Close the gap between the right pillar of a serving robot and the head above it. Sizes are x outward from the robot's middle, y rearward from the drive axle, z from the floor.

- Below: the pillar's top follows an arc through (y, z) = (30, 1051), (116, 1088), (195, 1104). A gusset widens it inward to an ellipse centred at x 234, y 114, with half axes of 78 in x and 65 in y. Inside its 3 mm wall the gusset is open, both upward and toward the white cover.
- Outside: a white cover begins at x 222. Its top edge there curves through (y, z) = (46, 1056), (100, 1080) and (160, 1097), about 2 to 4 mm below the pillar's arc.
- Above: the head's underside is at z 1081 over y 114 and rises rearward at 11 degrees. The head's side stands at x 203, and a radius of 50 mm joins it to the underside. Its opening will follow your shape with a 0.6 mm gap.
- Through it: a steel strip, 5 × 36 mm, from x 182 to 187, centred at y 129 where z is 1108. It leans back 12.8 degrees, and lower down it cranks outward.
- Also a cable at x 181, y 95, fitted with its plug of up to 12 × 20 mm.
- No load but wiping and spills. 3,000 a year.

The cover only hides and sheds, so it is a thin shell: PC-ABS, injection moulded, with 2.5 mm walls that thicken to 3.4 at the inner end. It continues the gusset's ellipse upward and is cut flat at x 220.5, just inside the white cover. Its lower edge follows the pillar's arc.

The top reaches z 1103 over y 114, some 22 mm above the head's underside, so no gap shows under the head. From about x 194 outward it stands in the open beside the head. The underside is open, because the steel strip cranks outward there.

The flat alone would leave a slit on the outside. Its foot ends 1.5 mm inboard of the white cover and about 2 to 3 mm above its edge, over the open gusset, so a spill that ran down the flat would drip into the pillar. So a lip, 2.5 mm thick, turns out from the foot over the white cover, to about x 226. It lies on the pillar's arc and also fills the rounded corners. As it falls forward, a spill runs along it, so it reaches on over the gusset's walls, to about y 50 and 178, and sheds outside them.

A hem hangs from the lip's outer edge to 0.6 mm above the white cover's edge, so that this cover can slide in under it. The hem ends at y 165. Behind that the white edge climbs to between 1.3 and about 0.6 mm below the arc, and the lip alone covers the gap.

Two openings pierce the top. A slot of 5.5 × 42 mm fits the strip with 0.25 mm on each face, which locates the cover sideways; the spare length allows for the strip's lean. A 14 × 22 mm window is there for the cable with its plug on. Its corners are rounded by only 2 mm, as 4 mm would catch a square-cornered plug of the full 12 × 20 mm by 0.24 mm.

It needs no screws: it drops over the strip, and the head above keeps it from coming off. The upper edge is rounded by 9 mm and the two outer corners by 11.

The part in build123d (millimetres):

```python
"""Right neck cover. The left one is drawn with x outward, then mirrored, so the finished part lies at negative X."""

import math
from functools import cache
from build123d import *

NECK_AT, NECK_HALF, NECK_SLOPE = (234, 114, 1086), (78, 65), 18  # an ellipse on the pillar's slanting top
NECK_OUT, NECK_H, NECK_WALL, TONGUE_LEAN = 220.5, 17, 2.5, 42
PILLAR_TOP = [(30, 1051), (116, 1088), (195, 1104)]
LEVEL_0 = 337
LEVEL_PITCH = 176
NECK_T = 5
SPINE_Y = -50
LEVEL_SHIFT = 40
BRACKET_DROP = 18
SPINE_Z = LEVEL_0 - BRACKET_DROP
TAB_X = 182
NECK_W = 36
NECK_CABLE, NECK_WINDOW = (181, 95), (14, 22)
LIP_OUT, LIP_FROM, LIP_GAP = 5.5, 213, 0.6  # how far the lip stands out from the flat, the x where it begins, and its hem's height over the white cover's edge
WHITE_TOP = [(46, 1056), (58, 1063.4), (72, 1070), (100, 1080), (130, 1088.7), (160, 1097), (165, 1098.5)]  # that edge (y, z), as far back as the hem runs


def tan(angle):
    return math.tan(math.radians(angle))


def sin(angle):
    return math.sin(math.radians(angle))


def cos(angle):
    return math.cos(math.radians(angle))


def slab(x0, x1, y0, y1, z0, z1):
    return Solid.make_box(x1 - x0, y1 - y0, z1 - z0, Plane((x0, y0, z0)))


def beyond(plane, reach=1500):
    """All that lies in front of a plane."""
    return Solid.make_box(2 * reach, 2 * reach, reach, Plane(plane.from_local_coords((-reach, -reach, 0)), plane.x_dir, plane.z_dir))


def outline(points):
    """A flat polygon; a third number rounds that corner."""
    edges, ends = [], []
    for before, p, after in zip(points[-1:] + points[:-1], points, points[1:] + points[:1]):
        c = Vector(p[:2])
        a, b = (Vector(before[:2]) - c).normalized(), (Vector(after[:2]) - c).normalized()
        r, half = p[2] if len(p) > 2 else 0, a.get_angle(b) / 2
        ends.append((c + a * (r / tan(half)), c + (a + b).normalized() * (r / sin(half) - r), c + b * (r / tan(half))) if r else (c, None, c))
    for (start, middle, end), following in zip(ends, ends[1:] + ends[:1]):
        if middle is not None:
            edges.append(Edge.make_three_point_arc(start, middle, end))
        if (following[0] - end).length > 1e-6:
            edges.append(Edge.make_line(end, following[0]))
    return Face(Wire(edges))


def rounded(w, h, r, u=0, v=0):
    return [(u + a * w / 2, v + b * h / 2, r) for a, b in ((-1, -1), (1, -1), (1, 1), (-1, 1))]


def plate(plane, points, t):
    return Solid.extrude(plane * outline(points), plane.z_dir * t)


def spine_y(z):
    return SPINE_Y + (z - SPINE_Z) * LEVEL_SHIFT / LEVEL_PITCH


def over_pillar(lift=0):
    """All that lies above the arc of the pillar's top."""
    with BuildPart() as part:
        with BuildSketch(Plane.YZ.offset(100)):
            with BuildLine():
                arc = ThreePointArc([(y, z + lift) for y, z in PILLAR_TOP])
                Polyline(arc @ 1, ((arc @ 1).X, 1300), ((arc @ 0).X, 1300), arc @ 0)
            make_face()
        extrude(amount=300)
    return part.part


def neck_outline(inset, lift):
    plane = Plane((NECK_AT[0], NECK_AT[1], NECK_AT[2] + lift), (1, 0, 0), (0, -sin(NECK_SLOPE), cos(NECK_SLOPE)))
    return Face(Wire([Edge.make_ellipse(NECK_HALF[0] - inset / cos(TONGUE_LEAN), (NECK_HALF[1] - inset) / cos(NECK_SLOPE), plane)]))


def past_flat(out):
    """All that lies further out than the flat, once that is moved out."""
    return beyond(Plane((NECK_OUT + out, 0, NECK_AT[2]), (0, 1, 0), (1, 0, tan(2))))


@cache
def neck_body(inset=0):
    """The lobe between a pillar's top and the head."""
    with BuildPart() as part:
        add(Solid.make_loft([neck_outline(inset - 0.5, -12).outer_wire(), neck_outline(inset + 0.7, NECK_H - inset / cos(NECK_SLOPE)).outer_wire()], ruled=True))
        add(past_flat(-inset), mode=Mode.SUBTRACT)
        outer = part.faces().filter_by(GeomType.PLANE).sort_by(Axis.X)[-1]
        fillet(outer.edges().sort_by(Axis.Y)[0:1] + outer.edges().sort_by(Axis.Y)[-1:], 11 - inset)
        fillet(part.faces().filter_by(GeomType.PLANE).sort_by(Axis.Z)[-1].edges(), 9 - inset)
    return part.part


def under_neck(shift=0):
    return slab(100, 300, PILLAR_TOP[0][0] + 1, PILLAR_TOP[-1][0] - 1, 950, 1200) - over_pillar(shift)


def neck_lip():
    """It turns out from the flat's foot, over the gusset's walls and the white cover; its underside is still to be cut."""
    with BuildPart() as part:
        add(Solid.extrude(neck_outline(0, -20), (0, 0, 50)))
        add([slab(100, LIP_FROM, 0, 300, 950, 1200), past_flat(LIP_OUT), over_pillar(NECK_WALL)], mode=Mode.SUBTRACT)
    return part.part


def neck_hem():
    """What the cut under the lip spares, so that a hem hangs over the white cover's edge."""
    with BuildPart() as part:
        with BuildSketch(Plane.YZ.offset(NECK_OUT)):
            with BuildLine():
                foot = Spline([(y, z + LIP_GAP) for y, z in WHITE_TOP])
                Polyline(foot @ 1, ((foot @ 1).X, 1200), ((foot @ 0).X, 1200), foot @ 0)
            make_face()
        extrude(amount=20)
        add(past_flat(LIP_OUT - NECK_WALL), mode=Mode.INTERSECT)
    return part.part


def neck_ways():
    """The slot that locates a neck cover on its bracket, and the window that passes the cable with its plug."""
    plane = Plane.XY.offset(NECK_AT[2] - 10)
    return [plate(plane, rounded(NECK_T + 0.5, NECK_W + 6, 0.2, TAB_X + NECK_T / 2, spine_y(NECK_AT[2] + NECK_H + 5)), 50), plate(plane, rounded(*NECK_WINDOW, 2, *NECK_CABLE), 50)]


@cache
def make_left_neck_cover():
    with BuildPart() as part:
        add([neck_body(), neck_lip()])
        add([neck_body(NECK_WALL), under_neck() - neck_hem()], mode=Mode.SUBTRACT)
        add(neck_ways(), mode=Mode.SUBTRACT)
    return part.part


piece = make_left_neck_cover()

with BuildPart() as part:
    add(piece)
    mirror(about=Plane.YZ, mode=Mode.REPLACE)

result = part.part
```
